Needed: 1,200 bells a year for a drone motor, each joining a magnet ring to the shaft and carrying the propeller at 30,000 rpm with up to 0.14 N m. Heights are from the motor's mounting face: the steel ring, 27.4 mm outside, lies from 5.8 to 13.3 mm, and its magnets, between radii of 11.7 and 12.48 mm, must end level with its top. The shaft has a 6.8 mm shoulder at 15.2 mm and a 5.03 mm seat above it; the propeller's flat hub rests at 18.5 mm under a nut with a 10.5 mm flange, the fixed winding reaches up to 14.5 mm within a radius of 10.7 mm, and it needs cooling air.

Ring and shaft must run true to each other at 30,000 rpm, so their seats are turned in one chucking from 7075 bar. The crown follows in a second, and the windows are milled.

The 5.00 mm bore grips the shaft by up to 0.03 mm. The bell also rests on the shaft's shoulder, so the propeller nut clamps hub and bell together. An 11 mm seat carries the nut's whole flange.

Inside, one shoulder at 13.3 mm stops both ring and magnets. The ceiling at 15.2 mm clears the winding by 0.7 mm.

Eighteen windows, from 6.5 to 12.5 mm radius, let air through. The spokes between them are 0.9 mm wide. Torque loads each with only 0.14 / (0.0095 x 18) = 0.8 N. Round the ring the wall swells from 0.44 mm at the lip to 1 mm, as the steel ring inside stiffens it.

The model, in FreeCAD:

```python
"""Motor bell."""

import FreeCAD as App
import Part
from FreeCAD import Vector

BREAK = 0.3
RING_H = 7.5
BELL_Z, SEAT_Z, SEAT_D, BELL_D, BELL_BORE = 5.8, 18.5, 11, 29.4, 27.42
RING_TOP = BELL_Z + RING_H
CEILING_Z, CEILING_D, RING_STOP_D = 15.2, 21.6, 24.4  # ring and magnets stop on one shoulder
BELL_LIP, BELL_BELLY = Vector(14.15, 0, BELL_Z), Vector(BELL_D / 2, 0, 10.5)
BELL_SHOULDER, BELL_CROWN = Vector(14.35, 0, 13.8), Vector(12.3, 0, 16.3)
WINDOWS, WINDOW_R, WINDOW_IN, WINDOW_OUT = 18, 0.8, 7.3, (11.7, 0.8)  # corner radius, and where the inner and the two outer corners lie
M5 = 5


def tangent_arc(start, end, tangent):
    """An arc from start to end that leaves start along tangent."""
    chord = end - start
    along = Vector(chord).normalize()
    halfway = (Vector(tangent).normalize() + along).normalize()
    middle = start + halfway * (chord.Length / 2 / halfway.dot(along))
    return Part.Arc(start, middle, end).toShape()


def bell_skin():
    """The bell's outside, from the lip to the propeller's seat, as edges in the XZ plane."""
    barrel = Part.Arc(BELL_LIP, BELL_BELLY, BELL_SHOULDER).toShape()
    shoulder = tangent_arc(BELL_SHOULDER, BELL_CROWN, barrel.tangentAt(barrel.LastParameter))
    crown = Part.LineSegment(BELL_CROWN, Vector(SEAT_D / 2, 0, SEAT_Z)).toShape()
    return [barrel, shoulder, crown]


def bell_window():
    x, y = WINDOW_OUT
    corners = [Vector(WINDOW_IN, 0, RING_TOP), Vector(x, -y, RING_TOP), Vector(x, y, RING_TOP)]
    return Part.Face(Part.makePolygon(corners + corners[:1])).makeOffset2D(WINDOW_R)


inside = Part.makePolygon([
    Vector(SEAT_D / 2, 0, SEAT_Z),
    Vector(M5 / 2, 0, SEAT_Z),
    Vector(M5 / 2, 0, CEILING_Z + BREAK),
    Vector(M5 / 2 + BREAK, 0, CEILING_Z),
    Vector(CEILING_D / 2, 0, CEILING_Z),
    Vector(RING_STOP_D / 2, 0, RING_TOP),
    Vector(BELL_BORE / 2, 0, RING_TOP),
    Vector(BELL_BORE / 2, 0, BELL_Z),
    BELL_LIP,
])
profile = Part.Face(Part.Wire(bell_skin() + inside.Edges))
bell = profile.revolve(Vector(0, 0, 0), Vector(0, 0, 1), 360)

window = bell_window().extrude(Vector(0, 0, SEAT_Z - RING_TOP))
bell = bell.cut([window.rotated(Vector(0, 0, 0), Vector(0, 0, 1), i * 360 / WINDOWS) for i in range(WINDOWS)])

result = bell
Part.show(result)
```
